- The fixed lower plate of a hand-operated heat press; 400 a year.
- Datum: the centre of its top face.
- On top: a silicone sponge pad, 500 x 700 mm and 40 mm thick, glued over the whole face.
- Below: two steel bearers, 40 mm wide and 550 long, parallel to the long side and centred 150 mm either side of the middle.
- M8 screws come up through the bearers at (±150, ±250) and reach 13 mm into the table.
- Load: 5 kN spread over the pad, about 14 kPa, some 200 times a day.
- The pad must stay flat, or prints fade in patches.
- The whole press has to stay under 90 kg.

Flatness under 14 kPa asks for depth, and the mass limit rules out a solid plate: 492 x 692 x 30 mm of aluminium would weigh 28 kg. A ribbed casting in A356 keeps the 30 mm depth with only an 8 mm plate.

Ribs 9 mm wide stand below. Two run along the bearers at ±150 mm, so load goes straight down into them. Four cross them at ±85 and ±250 mm. Four bosses of 24 mm, one at each screw, are tapped M8 to 17 mm for the 13 mm of screw. The drill stops 9 mm short of the glued face.

Sand casting suits 400 a year, and asks for 2 degrees of draft, 3 mm root fillets and milling stock on face and back. The outline is 4 mm smaller than the pad on every side, so no metal edge shows. Powder coat finishes it.

The model, in FreeCAD:

```python
"""Table, drawn upside down: the centre of its top face is the origin, and the ribs point to +z."""

import math

import FreeCAD as App
import Part
from FreeCAD import Vector

TAP_DRILL = {3: 2.5, 4: 3.3, 5: 4.2, 6: 5, 8: 6.8, 14: 12}
SIDES = (-1, 1)
BEARER_X = 150
TABLE_BOLT_Y = 250
FACE_X, FACE_Y = 500, 700
TABLE_H, TABLE_INSET, TABLE_R = 30, 4, 14
TABLE_T, RIB, DRAFT, ROOT_R, BOSS_D = 8, 9, 2, 3, 24
TABLE_RIB_YS = (-TABLE_BOLT_Y, -85, 85, TABLE_BOLT_Y)
TABLE_BOLTS = [(i * BEARER_X, j * TABLE_BOLT_Y) for i in SIDES for j in SIDES]


def rounded_rectangle(xs, ys, corner, z, inset=0):
    """A closed wire at height z, moved inwards by inset about the same corner centres."""
    x0, x1 = xs[0] + corner, xs[1] - corner
    y0, y1 = ys[0] + corner, ys[1] - corner
    r = corner - inset
    up = Vector(0, 0, 1)
    return Part.Wire([
        Part.makeLine(Vector(x0, y0 - r, z), Vector(x1, y0 - r, z)),
        Part.makeCircle(r, Vector(x1, y0, z), up, 270, 360),
        Part.makeLine(Vector(x1 + r, y0, z), Vector(x1 + r, y1, z)),
        Part.makeCircle(r, Vector(x1, y1, z), up, 0, 90),
        Part.makeLine(Vector(x1, y1 + r, z), Vector(x0, y1 + r, z)),
        Part.makeCircle(r, Vector(x0, y1, z), up, 90, 180),
        Part.makeLine(Vector(x0 - r, y1, z), Vector(x0 - r, y0, z)),
        Part.makeCircle(r, Vector(x0, y0, z), up, 180, 270),
    ])


def drafted_block(xs, ys, corner, z_wide, z_narrow):
    """A rounded block that narrows by the draft from z_wide to z_narrow."""
    inset = abs(z_narrow - z_wide) * math.tan(math.radians(DRAFT))
    wide = rounded_rectangle(xs, ys, corner, z_wide)
    narrow = rounded_rectangle(xs, ys, corner, z_narrow, inset)
    return Part.makeLoft([wide, narrow], True, True)


def gaps(length, ribs):
    """The clear spans between the rim and the ribs along one direction."""
    rim = (length - RIB) / 2
    walls = [-rim, *ribs, rim]
    return [(a + RIB / 2, b - RIB / 2) for a, b in zip(walls, walls[1:])]


def ribbed_plate(size, corner, height, thickness, rib_xs, rib_ys, bosses, boss_d):
    """A drafted casting with its face at z = 0; rim, ribs and bosses stand on its back."""
    outline = drafted_block(
        (-size[0] / 2, size[0] / 2), (-size[1] / 2, size[1] / 2), corner, 0, height
    )
    pockets = [
        drafted_block(xs, ys, 3 * ROOT_R, height, thickness)
        for xs in gaps(size[0], rib_xs)
        for ys in gaps(size[1], rib_ys)
    ]
    plate = outline.cut(pockets)
    pocket_floors = [
        edge for edge in plate.Edges
        if all(abs(vertex.Z - thickness) < 0.01 for vertex in edge.Vertexes)
    ]
    plate = plate.makeFillet(ROOT_R, pocket_floors)

    boss_h = height - thickness
    boss_top_r = boss_d / 2 - boss_h * math.tan(math.radians(DRAFT))
    boss_cones = [
        Part.makeCone(boss_d / 2, boss_top_r, boss_h, Vector(x, y, thickness))
        for x, y in bosses
    ]
    return plate.fuse(boss_cones).removeSplitter()


TABLE_TAPS = [(8, 17, 21, TABLE_BOLTS)]


def table_casting(height=TABLE_H):
    size = (FACE_X - 2 * TABLE_INSET, FACE_Y - 2 * TABLE_INSET)
    return ribbed_plate(size, TABLE_R, height, TABLE_T, (-BEARER_X, BEARER_X), TABLE_RIB_YS, TABLE_BOLTS, BOSS_D)


height = TABLE_H
piece = table_casting()

for thread, depth, drilled, places in TABLE_TAPS:
    for x, y in places:
        piece = piece.cut(Part.makeCylinder(thread / 2, depth, Vector(x, y, height - depth)))
        piece = piece.cut(Part.makeCylinder(TAP_DRILL[thread] / 2, drilled, Vector(x, y, height - drilled)))

result = piece
Part.show(result)
```
